The depth stop of a wood copy lathe is a screw held in a steel arm, and that arm needs a base by which it can be bolted to a finished, bored block. The block's front face is 63.5 mm wide and 25.4 mm high, with four M5 threads 10 mm deep, spaced 48 × 14 mm about its middle, for hexagon bolts 12 mm long; the arm is 28.6 mm wide and meets the base centrally between 12.9 and 24.9 mm above its lower edge. The stop screw pushes the arm with 180 N, upward and 22° forward, at a point 44 mm in front of the block's face and 9 mm above its lower edge. Chips and dust fall on it, and the yearly need is 300.

A separate base keeps welding heat away from the bored block: the arm is welded to this plate, and the plate is then bolted on.

The push tries to tip the plate about its upper edge, which loads each lower bolt with (167 × 44 + 67 × 16.4) / 19.7 / 2 = 214 N. Between bolt and arm the plate bends over 9.7 mm. At 4.76 mm thick and 25.4 mm high that gives about 22 MPa, so S235 is enough. The 12 mm bolts still have 7.2 mm of thread in the block.

The outline, 63.5 × 25.4 mm, is that of the block's face, so the plate bears over its whole height. The four holes are 5.5 mm, which lets the arm be squared up before the bolts are tightened. They leave about 5 mm between bolt heads and arm for the weld.

The part in build123d (millimetres):

```python
"""Lug flange."""

from build123d import *

X, Y, Z = Vector(1, 0, 0), Vector(0, 1, 0), Vector(0, 0, 1)
ADD = Mode.ADD
CUT = Mode.SUBTRACT
PL5 = 4.76
PL25 = 25.4
BRACKET_W = 63.5
BRACKET_SCREWS = [(x, PL25 / 2 + z) for x in (-24, 24) for z in (-7, 7)]


def at(x=0, y=0, z=0, way=Z, across=None):
    """A place whose z points along way, and whose x along across."""
    across = across or (Y if abs(way.X) > 0.5 else X)
    return Plane(origin=(x, y, z), x_dir=across, z_dir=way).location


def both(size):
    return -size, size


def block(xs, ys, zs, mode=ADD):
    with Locations((sum(xs) / 2, sum(ys) / 2, sum(zs) / 2)):
        Box(abs(xs[1] - xs[0]), abs(ys[1] - ys[0]), abs(zs[1] - zs[0]), mode=mode)


def rods(d, places, way, length, mode=ADD):
    with Locations(*[at(*p, way) for p in places]):
        Cylinder(d / 2, length, align=(Align.CENTER, Align.CENTER, Align.MIN), mode=mode)


def holes(d, places, way, depth):
    rods(d, places, way, depth, CUT)


with BuildPart() as part:
    block(both(BRACKET_W / 2), (-PL5, 0), (0, PL25))
    holes(5.5, [(x, 0, z) for x, z in BRACKET_SCREWS], -Y, PL5)

result = part.part
```
